- Connects a robot's forearm to the reducer that rolls it. 120 a year.
- Datum: the reducer's output face, 100 mm across, with eight M8 threads on 80 mm and a 6 mm pin at 40 mm radius. A tube flange, 58 × 2 mm, is clamped at its centre. The output stands 6 mm proud of the reducer's fixed case, which is 126 mm across.
- The forearm's end face lies at 6 mm: 100 mm bore, 130 mm rim. A split band, with 121 mm jaws and a 45° flank, draws the two rims together with about 60 kN.
- Through the middle runs a fast 12 mm shaft. Its bearing, 21 × 5 mm, ends at 49 mm; behind it a 16 mm sleeve must be held round the shaft.
- A 12 mm cable tube starts 19 mm off the axis; an earth lead passes opposite, to an M4 screw.
- Loads: 675 N m of torque, 1,250 N m of tilt.
- The forearm must come off without disturbing the reducer.

Nearly every interface is round and on one axis, so the hub is turned from 6061 bar, then drilled and reamed. Aluminium keeps the weight ahead of the elbow down.

The rim is 130 mm across, with a 45° flank that falls to a 120 mm neck. The band pulls on that flank, so opening the band frees the forearm while the reducer's screws stay tight. A 99.9 mm spigot centres the forearm.

Two 5 mm dowels at 55 mm radius secure the torque. They stand 150° apart, which puts them 106 mm from each other. Without any friction in the joint they would take 675 / 0.106 = 6.4 kN each. Their holes are reamed through the hub into the forearm, so both pins bear; the price is that the two parts stay a pair.

The M8 screws clamp through 16 mm. Inside their circle a 64 mm boss clears the heads by 1.5 mm and reaches forward to the bearing. It is hollow, 52 mm inside, where the cables spread. Its 18 mm end wall holds bearing, sleeve and cable tube.

The part in build123d (millimetres):

```python
"""Forearm hub. z runs toward the forearm, and the reducer's output face, the brief's datum, lies at z = 5."""

import math
from collections import namedtuple
from build123d import *

X, Y, Z = Vector(1, 0, 0), Vector(0, 1, 0), Vector(0, 0, 1)
PITCH = {3: 0.5, 4: 0.7, 5: 0.8, 6: 1, 8: 1.25, 10: 1.5, 12: 1.75, 16: 2}
CLEARANCE = {3: 3.4, 4: 4.5, 5: 5.5, 6: 6.6, 8: 9, 10: 11, 12: 13.5, 16: 17.5}
LEAD_IN, BROKEN = 0.5, 0.3
BONDED = 0.03  # play of ground and turned seats for retaining compound
SLIP = 0.04  # play of turned and ground pilots, taken off the spigot
Bolts = namedtuple("Bolts", "size length circle count start")
Holes = namedtuple("Holes", "kind face spots d depth pitch extra sink point", defaults=(0, 0, None, 0))
Seat = namedtuple("Seat", "face steps")
Dowel = namedtuple("Dowel", "d length out angle")
Reducer = namedtuple("Reducer", "ratio flange pilot nose output core case_bolts output_bolts cord race dowel")


def facing(way, x=0, y=0, z=0):
    """A plane through a point that looks along one of the axes."""
    return Plane((x, y, z), x_dir=Y if way.X else X, z_dir=way)


def ring(bolts):
    turns = [math.radians(bolts.start + 360 * k / bolts.count) for k in range(bolts.count)]
    return [(bolts.circle / 2 * math.cos(a), bolts.circle / 2 * math.sin(a)) for a in turns]


def clear(face, spots, size, depth, sink=None):
    """Clearance holes; sink: (diameter, depth) of a counterbore, or (diameter, 0) of a countersink."""
    return Holes("drill", face, spots, CLEARANCE[size], depth, sink=sink)


def tapped(face, spots, size, depth, pitch=None):
    """Blind tapped holes, drilled two and a half pitches deeper than their thread."""
    return Holes("tap", face, spots, size, depth, pitch or PITCH[size], 2.5 * (pitch or PITCH[size]))


def dowel_spot(pin):
    return ring(Bolts(pin.d, pin.length, 2 * pin.out, 1, pin.angle))


def dowel_hole(face, pin, through=0):
    """A reamed hole for half of a dowel, or one through a wall of that thickness."""
    return Holes("ream", face, dowel_spot(pin), pin.d, through or pin.length / 2 + 0.5, extra=0 if through else 1)


def spigot(d):
    """The diameter of what slips into a seat of diameter d: 0.04 less up to 70, 0.1 less up to 125, and 0.15 less beyond."""
    return d - (SLIP if d <= 70 else 0.1 if d <= 125 else 0.15)


def housing(bearing):
    """The seat of a ball bearing's outer ring: M7, or with play for retaining compound."""
    d = BEARINGS[bearing][1]
    return d + BONDED if bearing in SLID_IN else d - (0.01 if d <= 50 else 0.02)


J4_REDUCER = Reducer(80, (147, 29), (122, 17), (126, 35), (100, 41), 50, Bolts(5, 40, 135, 12, 15), Bolts(8, 30, 80, 8, 22.5), 1.5, (124, 28), Dowel(6, 16, 40, 0))
BEARINGS = {"6813": (65, 85, 10), "6005": (25, 47, 12), "6001": (12, 28, 8), "6900": (10, 22, 6), "6801": (12, 21, 5), "6808": (40, 52, 7), "71804": (20, 32, 7)}
SLID_IN = ("6813", "6005", "6808")  # bearings whose outer rings slide into their seats and are held by retaining compound; the hub's 6801 is pressed in
J4_SEAT = 285
J4_OUTPUT = J4_SEAT + J4_REDUCER.output[1]
GUARD_FLANGE = (58, 2)
BAND_FROM = 321
JOINT_AT = 332
LIP = 130
NECK = 120
HUB_LIP = 3
HUB_SPIGOT = 100
HUB_BOSS = 64
JOINT_DOWELS = [Dowel(5, 12, (NECK + HUB_SPIGOT) / 4, angle) for angle in (0, 150)]  # both carry torque, so their holes are reamed through the hub into the forearm, and the two stay a pair
HUB_OUTPUT, HUB_JOINT, HUB_LENGTH = J4_OUTPUT - BAND_FROM, JOINT_AT - BAND_FROM, 54
WEDGE_FOOT = HUB_JOINT - HUB_LIP - (LIP - NECK) / 2
SLEEVE = (16, 14)
GLUE_GAP = 0.1
HUB_CHAMBER, HUB_BEARING_AT, HUB_SCREW_SEAT = HUB_LENGTH - 18, HUB_LENGTH - BEARINGS["6801"][2], HUB_OUTPUT + 16
SLEEVE_TO = HUB_BEARING_AT - 3
FOREARM_HUB = [((SLEEVE[0] + GLUE_GAP) / 2, HUB_CHAMBER, LEAD_IN), (26, HUB_CHAMBER), (26, HUB_OUTPUT + GUARD_FLANGE[1]), (GUARD_FLANGE[0] / 2, HUB_OUTPUT + GUARD_FLANGE[1]), (GUARD_FLANGE[0] / 2, HUB_OUTPUT),
               (J4_REDUCER.output[0] / 2, HUB_OUTPUT), (J4_REDUCER.output[0] / 2, 0, LEAD_IN), (NECK / 2, 0, LEAD_IN), (NECK / 2, WEDGE_FOOT), (LIP / 2, HUB_JOINT - HUB_LIP), (LIP / 2, HUB_JOINT, BROKEN),
               (spigot(HUB_SPIGOT) / 2, HUB_JOINT), (spigot(HUB_SPIGOT) / 2, HUB_SCREW_SEAT, 1), (HUB_BOSS / 2, HUB_SCREW_SEAT), (HUB_BOSS / 2, HUB_LENGTH, 1),
               (housing("6801") / 2, HUB_LENGTH, LEAD_IN), (housing("6801") / 2, HUB_BEARING_AT), (9, HUB_BEARING_AT),
               (9, HUB_BEARING_AT - 1), (SLEEVE[1] / 2, HUB_BEARING_AT - 1), (SLEEVE[1] / 2, SLEEVE_TO), ((SLEEVE[0] + GLUE_GAP) / 2, SLEEVE_TO)]
HUB_CABLE_OUT, HUB_EARTH_AT, HUB_FRONT = 19, (0, 24), facing(Z, z=HUB_LENGTH)
CABLE_GUIDE = (12, 11)
HUB_HOLES = [clear(facing(Z, z=HUB_SCREW_SEAT), ring(J4_REDUCER.output_bolts), 8, HUB_SCREW_SEAT - HUB_OUTPUT), dowel_hole(facing(Z, z=HUB_SCREW_SEAT), J4_REDUCER.dowel, HUB_SCREW_SEAT - HUB_OUTPUT),
             *(dowel_hole(facing(Z, z=HUB_JOINT), pin, HUB_JOINT) for pin in JOINT_DOWELS)]
HUB_WAYS = [*(Holes("drill", HUB_FRONT, [(side * HUB_CABLE_OUT, 0)], d, HUB_LENGTH - HUB_CHAMBER) for side, d in ((-1, CABLE_GUIDE[0] + GLUE_GAP), (1, 5))), tapped(HUB_FRONT, [HUB_EARTH_AT], 4, 9)]


def chamfered(profile):
    """The corners of a half section, with its chamfers cut."""
    points = []
    for k, (r, z, *cut) in enumerate(profile):
        here = Vector(r, z)
        ends = [Vector(*profile[(k + step) % len(profile)][:2]) for step in (-1, 1)]
        points += [tuple(here + (end - here).normalized() * cut[0])[:2] for end in ends] if cut and cut[0] > 0 else [(r, z)]
    return points


def outline(points, plane=Plane.XY):
    with BuildSketch(plane) as sketch:
        with BuildLine():
            Polyline(*points, close=True)
        make_face()
    return sketch.sketch


def rounded(points, plane=Plane.XY):
    """A polygon of (x, y, corner radius)."""
    with BuildSketch(plane) as sketch:
        add(outline([p[:2] for p in points]))
        for x, y, radius in points:
            if radius:
                fillet(sketch.vertices().sort_by_distance((x, y))[0], radius)
    return sketch.sketch


def half(profile):
    rounds = {(r, z): -cut[0] for r, z, *cut in profile if cut and cut[0] < 0}
    return rounded([(*point, rounds.get(point, 0)) for point in chamfered(profile)], Plane.XZ)


def annulus(inside, outside, z0, z1):
    return half([(inside / 2, z0), (outside / 2, z0), (outside / 2, z1), (inside / 2, z1)])


def round_body(profile, plane=Plane.XY):
    with BuildPart() as body:
        revolve(half(profile), Axis.Z)
    return plane.location * body.part.solid()


def bore(*features):
    """Cuts patterns of holes and stepped seats into the part that is being built."""
    for feature in features:
        if isinstance(feature, Seat):
            profile, top = [(0, 0)], 0
            for d, depth in feature.steps:
                profile += [(d / 2 + LEAD_IN, -top), (d / 2, -top - LEAD_IN), (d / 2, -depth)]
                top = depth
            tool, spots = round_body([*profile, (0, -top)]), [(0, 0)]
        else:
            r, core, end = feature.d / 2, (feature.d - feature.pitch) / 2, -feature.depth - feature.extra
            if feature.sink and feature.sink[1]:
                mouth = [(0, 0), (feature.sink[0] / 2, 0), (feature.sink[0] / 2, -feature.sink[1]), (r, -feature.sink[1])]
            elif feature.sink:
                mouth = [(0, 2), (feature.sink[0] / 2 + 2, 2), (r, r - feature.sink[0] / 2)]
            else:
                mouth = [(0, 0), (r, 0)]
            shank = [(r, -feature.depth), (core, -feature.depth), (core, end)] if feature.pitch and feature.extra else [(r, end)]
            tool, spots = round_body([*mouth, *shank, (0, end - feature.point)]), feature.spots
        add([feature.face.location * Pos(*spot) * tool for spot in spots], mode=Mode.SUBTRACT)


def turned(profile, *holes, groove=None):
    with BuildPart() as piece:
        revolve(half(profile), Axis.Z)
        if groove:
            revolve(annulus(groove.root, 2 * groove.root, groove.z - groove.width / 2, groove.z + groove.width / 2), Axis.Z, mode=Mode.SUBTRACT)
        bore(*holes)
    return piece.part


result = turned(FOREARM_HUB, *HUB_HOLES, *HUB_WAYS)
```
